The housing joins stator, front bearing and rear shield of a servo motor, and mounts it behind a reducer.

All depths are from the front face.

- Reducer: a 73 mm recess, 2.5 mm deep, centres the motor; four M5 threads on a 145 mm circle hold it.
- Front bearing: 65 mm outside, 7 mm wide, from 2 to 9 mm deep. A spring pushes it forward.
- Stator: 133 mm outside, from 12 to 72 mm deep, with potted end windings.
- Rear shield: a 133 mm spigot, 2.5 mm long, seated at 75 mm. Its flange is 7.5 mm thick and has six 5.5 mm holes on the same 145 mm circle: four, evenly spaced, for the long screws into the reducer, and two, opposite each other and midway between those, for its own M5x16 screws.
- The motor is closed and tested before it meets the reducer, and then enters through a 160 mm bore.
- Reaction torque 19 N m at peak. The stator's heat leaves through this part.
- 80 a year.

Concentric bores matter most, so the part is turned from 6061-T6 bar in two chuckings. Aluminium also carries the heat outward. The outside is 156 mm, which passes the 160 mm bore and leaves an 11.5 mm wall round the stator.

One 133.05 mm bore takes both the glued stator and the shield's spigot. At 19 N m the glue sees about 0.01 MPa, so no key is needed. A step 3 mm wide stops the stator, with a relieved space in front for its windings. The bearing's seat is 64.98 mm, a light press, and a lip in front takes the spring's push. The pilot is 72.96 mm across and 2 mm high.

Four 5.5 mm holes run the whole 75 mm for the long screws into the reducer. Two M5 threads on the same circle, 10 mm deep, hold the shield on while the motor is tested alone.

The model, in CadQuery:

```python
"""Motor housing L."""

import math
import cadquery as cq

PITCH, CLEAR = 0.8, 5.5  # of the M5 screws
PILOT_PITCHES, DRILL_POINT = 2.5, 140  # a blind tap hole runs on past its thread
LEAD_IN = 0.5
GLUE = 0.05
SEAT_GRIP = 0.02

BEARING_LIP, SHIELD_LIP, SHIELD_SPIGOT, WINDING_GAP, MOTOR_PILOT = 2, 3, 2.5, 3, 2
SHIELD_SCREW_L = 16  # two screws close each motor

# Depths count back from the housing's front.
housing_d, stator_d, stator_l = 156, 133, 60
bearing_d, bearing_w = 65, 7
tie_d, tie_circle = 5, 145  # screws through shield and housing

front_wall = bearing_w + BEARING_LIP
stator_at = front_wall + WINDING_GAP
housing_l = stator_at + stator_l + WINDING_GAP
rear_bearing_at = housing_l - SHIELD_SPIGOT
brake_at = rear_bearing_at + bearing_w + SHIELD_LIP
pilot_d = bearing_d + 8

r, seat, bearing = housing_d / 2, (stator_d + GLUE) / 2, (bearing_d - SEAT_GRIP) / 2
pilot_r, back, c = pilot_d / 2 - 0.02, -housing_l, LEAD_IN

profile = [
    (bearing - 2, MOTOR_PILOT),
    (pilot_r - c, MOTOR_PILOT),
    (pilot_r, MOTOR_PILOT - c),
    (pilot_r, 0),
    (r - c, 0),
    (r, -c),
    (r, back + c),
    (r - c, back),
    (seat + c, back),
    (seat, back + c),
    (seat, -stator_at),
    (seat - 3, -stator_at),
    (seat - 3, -front_wall),
    (bearing + c, -front_wall),
    (bearing, c - front_wall),
    (bearing, -BEARING_LIP),
    (bearing - 2, -BEARING_LIP),
]

piece = (
    cq.Workplane("XZ")
    .polyline(profile)
    .close()
    .revolve(360, (0, 0, 0), (0, 1, 0))
    .faces("<Z")
    .workplane(origin=(0, 0, 0))
    .polarArray(tie_circle / 2, 45, 360, 4)
    .hole(CLEAR)
)

# Blind tap holes for the shield's screws
depth = SHIELD_SCREW_L - brake_at + housing_l + 1.5
pilot = depth + PILOT_PITCHES * PITCH
tap_r = (tie_d - PITCH) / 2
point = tap_r / math.tan(math.radians(DRILL_POINT / 2))
tap = (
    cq.Workplane("XZ", origin=(0, 0, back))
    .polyline([(0, 0), (tie_d / 2, 0), (tie_d / 2, depth), (tap_r, depth), (tap_r, pilot), (0, pilot + point)])
    .close()
    .revolve(360, (0, 0, 0), (0, 1, 0))
)
for y in (tie_circle / 2, -tie_circle / 2):
    piece = piece.cut(tap.translate((0, y, 0)))

result = piece
```
